Mechanics reach the battery, oil tank and control box through an opening in the right side of the bonnet. It needs a cover that comes off with one hand tool.

Distances are ahead of the rear idler axis and above ground. The opening runs from 200 to 1,240 and from 430 to 720 high, with 20 mm corners, in flat 2 mm sheet. M6 threads sit in the sheet at 200, 720 and 1,240 ahead, 418 and 732 high. A row of hexagon heads, 12 mm across, stands 392 high, and the bonnet's top bend starts at 762.

The engine sits behind the middle, so let warm air out between 460 and 790 ahead: at least 0.015 m², with no gap over 12 mm. Rain, dust and branches brush past. 200 a year.

The cover laps the opening by 22 mm all round, which makes it 1,084 × 334 mm with 15 mm corners. The lap hides the cut edge, sheds rain and leaves 10 mm of sheet beyond the centres of the upper and lower screws. It ends at 408, clear of the heads below, and at 742, clear of the top bend.

Flat 2 mm DC01 is stiff enough when held by six screws, and a flat piece has nothing for branches to hook. Six 7 mm holes match the M6 threads.

Twelve upright slots, each 160 × 10 mm, stand opposite the engine and open 0.019 m². At 10 mm they meet the gap limit, and 16 mm strips remain between them.

Everything is cut by laser in one pass from sheet, then painted. There is no fold, hinge or latch to make or to bend on hire.

The part in CadQuery (millimetres):

```python
"""Service door."""

import cadquery as cq

CLEAR = {3: 3.4, 4: 4.5, 6: 7, 8: 9, 10: 11, 12: 13.5, 16: 17.5}  # clearance holes
SKIN = 2
DOOR_Y, DOOR_Z, DOOR_LAP = (200, 1240), (430, 720), 22
DOOR_SCREWS = [
    (y, z)
    for y in (DOOR_Y[0], sum(DOOR_Y) / 2, DOOR_Y[1])
    for z in (DOOR_Z[0] - 12, DOOR_Z[1] + 12)
]

piece = (
    cq.Workplane("XY")
    .moveTo(sum(DOOR_Y) / 2, sum(DOOR_Z) / 2)
    .rect(DOOR_Y[1] - DOOR_Y[0] + 2 * DOOR_LAP, DOOR_Z[1] - DOOR_Z[0] + 2 * DOOR_LAP)
    .extrude(SKIN)
    .edges("|Z")
    .fillet(15)
)

# cooling air
piece = (
    piece.pushPoints([(y, (520 + 670) / 2) for y in range(480, 780, 26)])
    .slot2D(670 - 520 + 10, 10, 90)
    .cutBlind(SKIN)
)

piece = piece.pushPoints(DOOR_SCREWS).circle(CLEAR[6] / 2).cutBlind(SKIN)

result = piece
```
